A lifting finger hangs under a square arm and carries one corner of a pallet stack. We need the piece between finger and arm, to spread the finger's load and keep it square.

The arm is 80 x 80 mm tube with a 5 mm wall and 10 mm corner radii. The finger is 80 mm wide along the arm. It reaches 170 mm inward from the arm's centre line and 45 mm outward. Two M12 bolts come down through the arm, 42 mm apart on its centre line, into the finger.

The load is 1,717 N, up to 140 mm inward. Pallets may pass 60 mm inward of the centre line, so stay inside that. Nothing may rise above the arm's top. The arm is coated before this is fitted. Count on 160 a year.

The load tries to tip the finger, and its outer end presses up under the arm's edge. The tube's flat underside ends 30 mm from the centre line, where the corner begins, so the force there is about 1,717 x 140 / 30 = 8 kN. On the bare tube that force would sit on 80 mm of wall. A U-shaped saddle, 160 mm long, spreads it over twice the length.

It is 4.76 mm S235, laser-cut and folded up on both sides. The inside is 82 mm wide, 1 mm each side over the nominal tube. An inside of 81 mm would be too tight: an 80 mm tube may measure 80.8 mm, and the coats on arm and saddle add up to 0.4 mm, so the saddle could jam by 0.2 mm. At 82 mm, 0.8 mm is left for the folding error. The 5.5 mm inside bends clear the tube's 10 mm corners. Outside it is 91.5 mm wide, so it stays about 14 mm short of the pallets' way.

The sides are 83 mm high overall and end 1.76 mm below the top of a nominal arm. Sides of 84 mm would be too high: an 80 mm tube may also measure 79.2 mm, and its top then lies 4.76 + 79.2 = 83.96 mm above the saddle's underside, with the folding error still to come. At 83 mm, 0.96 mm is left for that error. They hold the saddle square along the arm. Two 13.5 mm holes, 42 mm apart, pass the M12 bolts. It is powder coated, with no welding.

The part in FreeCAD (millimetres):

```python
"""Finger saddle."""

import math
import FreeCAD as App
import Part
from FreeCAD import Vector

LEFT, RIGHT = (-1, 1)
Y = Vector(0, 1, 0)
Z = Vector(0, 0, 1)
THIN = 1.52
GUIDE_T = 1.9
PANEL_T = 2.28
CAP_T = 3.04
LUG_T = 4.76
BEND_R = {THIN: 2, GUIDE_T: 2, PANEL_T: 3, CAP_T: 3.5, LUG_T: 5.5}
CLEAR = {4: 4.5, 5: 5.5, 6: 6.6, 8: 9, 10: 11, 12: 13.5, 16: 17.5, 24: 25}
ARM_TUBE = (80, 80, 5)
FINGER_BOLT_SPAN = 42
SADDLE_L, SADDLE_H, SADDLE_PLAY = 160, 83, 2  # height and play allow for the tube's tolerance, the coats and the folding


def pair(span, about=0):
    return (about - span / 2, about + span / 2)


def pierce(shape, points, way, d, reach=20):
    """Holes right through, reaching equally far to both sides of the points."""
    return shape.cut([Part.makeCylinder(d / 2, 2 * reach, point - way * reach, way) for point in points])


def setback(t):
    return t + BEND_R[t]


def spot(x, z):
    """A point of the section, on the saddle's front end."""
    return Vector(x, -SADDLE_L / 2, z)


def line(start, end):
    return Part.LineSegment(spot(*start), spot(*end)).toShape()


def bend(side, radius):
    """A quarter arc from the flat's edge up to the leg."""
    x, z = flat / 2, setback(LUG_T)
    a = math.radians(45)
    return Part.Arc(
        spot(side * x, z - radius),
        spot(side * (x + radius * math.sin(a)), z - radius * math.cos(a)),
        spot(side * (x + radius), z),
    ).toShape()


def flange(side):
    """A bend and its straight leg, from the flat's outer face round to its inner face."""
    inner = side * (flat / 2 + BEND_R[LUG_T])
    outer = side * (flat / 2 + setback(LUG_T))
    return [
        bend(side, setback(LUG_T)),
        line((outer, setback(LUG_T)), (outer, SADDLE_H)),
        line((outer, SADDLE_H), (inner, SADDLE_H)),
        line((inner, SADDLE_H), (inner, setback(LUG_T))),
        bend(side, BEND_R[LUG_T]),
    ]


flat = ARM_TUBE[0] + SADDLE_PLAY - 2 * BEND_R[LUG_T]
bottom = line((-flat / 2, 0), (flat / 2, 0))
top = line((flat / 2, LUG_T), (-flat / 2, LUG_T))
section = Part.Face(Part.Wire([bottom] + flange(RIGHT) + [top] + flange(LEFT)[::-1]))
saddle = section.extrude(Y * SADDLE_L)
saddle = pierce(saddle, [Vector(0, y, 0) for y in pair(FINGER_BOLT_SPAN)], Z, CLEAR[12])

result = saddle
Part.show(result)
```
